Grit must not reach the two pumps of a crop sprayer, which together draw 16 L/min through one outlet in the tank's floor. The strainer goes in from below, through a neck of 52 mm bore and a 48 mm hole in the floor; its rim is clamped between two gaskets of 50 to 56 mm diameter, in a cap that leaves 56 mm for it, and the tank's inner floor lies 26.5 mm above the rim's lower face. It carries a sleeve of 50 mesh steel gauze, and the tank should drain almost to the floor. It is rinsed by hand after each day's pesticide. Yearly need: 2,000.

The gauze does the filtering, so this part is a frame that holds it open. A cone suits that: the sleeve is pushed on from the tip and can't slide further. The body is 47 mm across at the rim, tapers above 22 mm to 22 mm at the tip, and is 56 mm tall, with a 1.6 mm wall.

Eighteen slots run along the cone. They begin 25 mm above the rim's lower face, just under the level of the inner floor, so little liquid stays behind. Together they open about 790 mm², which 16 L/min passes at 0.34 m/s before the gauze takes its share.

The rim is 55.6 mm across and 1.5 mm thick, and lies flat between its gaskets.

It is injection moulded in PP, for the chemicals. The slots widen toward the tip, so ribs in the cavity form them in a straight pull, and the mould needs no slides.

The part in FreeCAD (millimetres):

```python
"""Strainer."""

import math
import FreeCAD as App
import Part
from FreeCAD import Vector


def tan(degrees):
    return math.tan(math.radians(degrees))


def turned(corners):
    """A solid of revolution about z from corners (radius, z)."""
    points = [Vector(r, 0, z) for r, z in corners]
    face = Part.Face(Part.makePolygon(points + points[:1]))
    return face.revolve(Vector(0, 0, 0), Vector(0, 0, 1), 360)


def tapered(x0, x1, y0, y1, z0, z1, draft):
    """A block that has these sizes at z0 and narrows toward z1, below it."""
    lean = (z0 - z1) * tan(draft)
    # a wedge tapers along y, so it is drawn lying down and then stood up
    block = Part.makeWedge(
        x0 + lean, z1, -y1 + lean, -y1, x0,
        x1 - lean, z0, -y0 - lean, -y0, x1,
    )
    return block.rotated(Vector(0, 0, 0), Vector(1, 0, 0), 90)


OUTLET_HOLE = 48
OUTLET_THREAD = 60
STRAINER_FLANGE = 1.5
STRAINER_H = 56
STRAINER_KNEE = 22
STRAINER_TIP = 11
STRAINER_R = OUTLET_HOLE / 2 - 0.5


def strainer_moulding():
    """A slotted cone on a flange, which carries the gauze."""
    r, tip, wall = STRAINER_R, STRAINER_TIP, 1.6
    outer = turned([
        (0, 0),
        (OUTLET_THREAD / 2 - 2.2, 0),
        (OUTLET_THREAD / 2 - 2.3, STRAINER_FLANGE),
        (r, STRAINER_FLANGE),
        (r - 0.5, STRAINER_KNEE),
        (tip, STRAINER_H),
        (0, STRAINER_H),
    ])
    rim = [e for e in outer.Edges if e.BoundBox.ZMin > STRAINER_H - 0.1]
    outer = outer.makeFillet(2, rim)
    room = turned([
        (0, -1),
        (r - wall, -1),
        (r - 0.5 - wall, 21.6),
        (tip - wall + 0.4, STRAINER_H - wall),
        (0, STRAINER_H - wall),
    ])
    slot = tapered(tip + 1, r + 3, -1.1, 1.1, STRAINER_H, 25, 0.6)
    slots = [slot.rotated(Vector(0, 0, 0), Vector(0, 0, 1), a) for a in range(0, 360, 20)]
    return outer.cut(slots).cut(room)


result = strainer_moulding()
Part.show(result)
```
